Keeps high sun and rain off the camera pod on the right side of a robot's head. Datum: the tilt axis at the pod's middle; forward, up and outward in mm.

- Pod: a circle of 104 with flats, 86 wide and 102 high, its edges blended by 10; from 93 forward to 137 back. It tilts from −45 to +90°, and the shade moves with it.
- Fixing: two M4 screws in the pod's top, 40 forward and 70 back, on spacers 5 high.
- Turret: its flat end is 46 inward from the pod's middle and must not be touched.
- Below: nothing may reach further than 175 from the tilt axis.
- The lens looks out 5 below the axis, and the shade must not enter its picture.
- Wind, hail and full sun; the outer side is in public view.
- 100 a year.

A shade that touched the pod would pass its heat on, so this one stands off: 5 mm above the top, 3 mm from the outer side, and still 1.8 mm at the rounded shoulder between them. Air can rise between them.

Sheet of 1.5 mm 5052 is enough for a part of about 0.2 kg. It is laser cut and rolled at both long edges to an inside radius of 38 mm, which stiffens it without ribs. On the outer side it runs down to 47 mm below the axis. Toward the turret it turns down by only 60° and stops about 2 mm short of the turret's end.

It is 254 mm long, from 112 mm forward to 142 mm back, so it overhangs the pod at both ends. The front edge is 19 mm ahead of the pod and 61 mm above the lens, about 73° up; on the outer side it is 46 mm beside the lens, about 68° out. Both are outside the picture. The farthest corner is 153 mm from the tilt axis.

The lower edge steps up by 11 mm toward the back, and its corners are rounded. Two 4.5 mm holes take the screws.

The part in CadQuery (millimetres):

```python
"""Camera sunshade, with x toward the turret, y up and z forward. The origin lies 15 behind the tilt axis."""

import math
import cadquery as cq

CLEAR = {2: 2.4, 3: 3.4, 4: 4.5, 5: 5.5, 6: 6.6, 8: 9, 10: 11}
POD_W = 86
POD_H = 102
SHADE_T, SHADE_R, SHADE_GAP, SHADE_FRONT, SHADE_REAR, SHADE_LOW, SHADE_INNER = 1.5, 38, 5, 112, -142, -47, 60
SHADE_MIDDLE = (SHADE_FRONT + SHADE_REAR) / 2
SHADE_SCREWS, SHADE_STEP, SHADE_STEP_ENDS = [SHADE_MIDDLE + z for z in (55, -55)], 11, (15, -25)


def make_sunshade():
    """Drawn for a pod on the left, with x outward, and mirrored below. It covers the top and outer side; its lower edge steps up toward the back."""
    x, y = POD_W / 2 + SHADE_GAP - 2 + SHADE_T, POD_H / 2 + SHADE_GAP + SHADE_T
    turn, outer = math.radians(SHADE_INNER), SHADE_R + SHADE_T
    bend_x, bend_y = x - outer, y - outer  # the bends are centred at (+-bend_x, bend_y)
    lip = 3
    start, end, rear = [z - SHADE_MIDDLE for z in (*SHADE_STEP_ENDS, SHADE_REAR)]

    def lip_point(radius, along):
        """A point on the inner lip, at a distance along it from the end of the bend."""
        return (
            -bend_x - radius * math.sin(turn) - along * math.cos(turn),
            bend_y + radius * math.cos(turn) - along * math.sin(turn),
        )

    shade = (
        cq.Workplane("XY")
        .moveTo(x, SHADE_LOW)
        .lineTo(x, bend_y)
        .tangentArcPoint((bend_x, y), relative=False)
        .lineTo(-bend_x, y)
        .tangentArcPoint(lip_point(outer, 0), relative=False)
        .lineTo(*lip_point(outer, lip))
        .lineTo(*lip_point(SHADE_R, lip))
        .lineTo(*lip_point(SHADE_R, 0))
        .tangentArcPoint((-bend_x, y - SHADE_T), relative=False)
        .lineTo(bend_x, y - SHADE_T)
        .tangentArcPoint((x - SHADE_T, bend_y), relative=False)
        .lineTo(x - SHADE_T, SHADE_LOW)
        .close()
        .extrude((SHADE_FRONT - SHADE_REAR) / 2, both=True)
    )
    step = (
        cq.Workplane("YZ")
        .polyline([(SHADE_LOW, start), (SHADE_LOW + SHADE_STEP, end), (SHADE_LOW + SHADE_STEP, rear), (SHADE_LOW, rear)])
        .close()
        .extrude(x, both=True)
    )
    shade = shade.cut(step)

    # Corners of the lower edge, then of the inner lip
    shade = shade.edges("|X").filter(lambda e: e.Center().y < SHADE_LOW + SHADE_STEP + 1).fillet(8)
    shade = (
        shade.edges("%LINE")
        .filter(lambda e: abs(e.Length() - SHADE_T) < 0.01 and e.Center().x < 0)
        .fillet(2.5)
    )

    screws = (
        cq.Workplane("XZ", origin=(0, y, 0))
        .pushPoints([(0, z - SHADE_MIDDLE) for z in SHADE_SCREWS])
        .circle(CLEAR[4] / 2)
        .extrude(SHADE_T)
    )
    return shade.cut(screws)


result = make_sunshade().mirror("YZ")
```
